Eight arc magnets of a small brushless motor need a carrier that also closes their magnetic path. Each magnet is 22 mm long and spans 32 degrees between radii of 21 and 24 mm, inside a 49 mm stator bore. At one end, 1 mm clear of them, sits a sensing ring magnet of 40 x 30 x 3 mm. The shaft is 14.02 mm in diameter with a 5 x 5 x 12 mm key. The rotor turns at 3,000 rpm and gives 1.3 N m at peak; 2,000 are needed a year.

The field turns with the rotor, so the core sees almost steady flux and needs no laminations. Solid free-cutting steel is magnetic enough and turns quickly.

It has three steps, 26 mm long in all:

- 41.96 mm across for 22 mm, under the arc magnets
- 36 mm for 1 mm, which keeps the sensing ring off them
- 29.96 mm for 3 mm, inside that ring

Both magnet seats are 0.04 mm under size, to leave room for glue. The glue has little to hold: at 3,000 rpm a 6 g magnet pulls with about 14 N on more than 250 mm².

The bore is 14.00 mm, a press fit on the shaft, with a 5 mm keyway that fixes the core's angle to the shaft. The round seats leave the magnets' angle free, so one fixture, clocked by the key, spaces them for gluing and sets the sensing ring's poles in line with theirs. Over the keyway almost 12 mm of steel remain to carry the flux from pole to pole. Bore and seats are turned in one chucking, so the magnets run true in the 0.5 mm air gap.

The model, in CadQuery:

```python
"""Rotor core."""

import cadquery as cq

LEAD, BREAK = 0.5, 0.3  # lead-in chamfer of bores and shaft ends; broken edges
SLIP = 0.04  # clearance of pilots and glued seats, on diameter
BAND_L = 18
STATOR_STEP = 2
MAGNET_D = 48
MAGNET_T = 3
CORE_BORE = 14
SENSE_BORE = 30
SENSE_T = 3
SENSE_GAP = 1
SENSE_STEP_D = 36

ROTOR_KEY_SIZE, ROTOR_KEY_IN_HUB = 5, 2.3  # DIN 6885 A

STACK_L = BAND_L + 2 * STATOR_STEP

length = SENSE_T + SENSE_GAP + STACK_L

sense_seat = (
    cq.Workplane("XY")
    .circle((SENSE_BORE - SLIP) / 2)
    .extrude(SENSE_T)
    .faces("<Z").edges().chamfer(LEAD)
)
sense_step = (
    cq.Workplane("XY", origin=(0, 0, SENSE_T))
    .circle(SENSE_STEP_D / 2)
    .extrude(SENSE_GAP)
    .faces("<Z").edges().chamfer(BREAK)
)
magnet_seat = (
    cq.Workplane("XY", origin=(0, 0, SENSE_T + SENSE_GAP))
    .circle((MAGNET_D - 2 * MAGNET_T - SLIP) / 2)
    .extrude(STACK_L)
    .faces("<Z or >Z").edges().chamfer(LEAD)
)
keyway = (
    cq.Workplane("XY")
    .rect(CORE_BORE / 2 + ROTOR_KEY_IN_HUB, ROTOR_KEY_SIZE, centered=(False, True))
    .extrude(length)
)

core = sense_seat.union(sense_step).union(magnet_seat)
core = core.faces(">Z").workplane(origin=(0, 0, length)).hole(CORE_BORE)
core = core.faces("<Z").edges(cq.selectors.RadiusNthSelector(0)).chamfer(LEAD)
core = core.faces(">Z").edges(cq.selectors.RadiusNthSelector(0)).chamfer(BREAK)

result = core.cut(keyway)
```
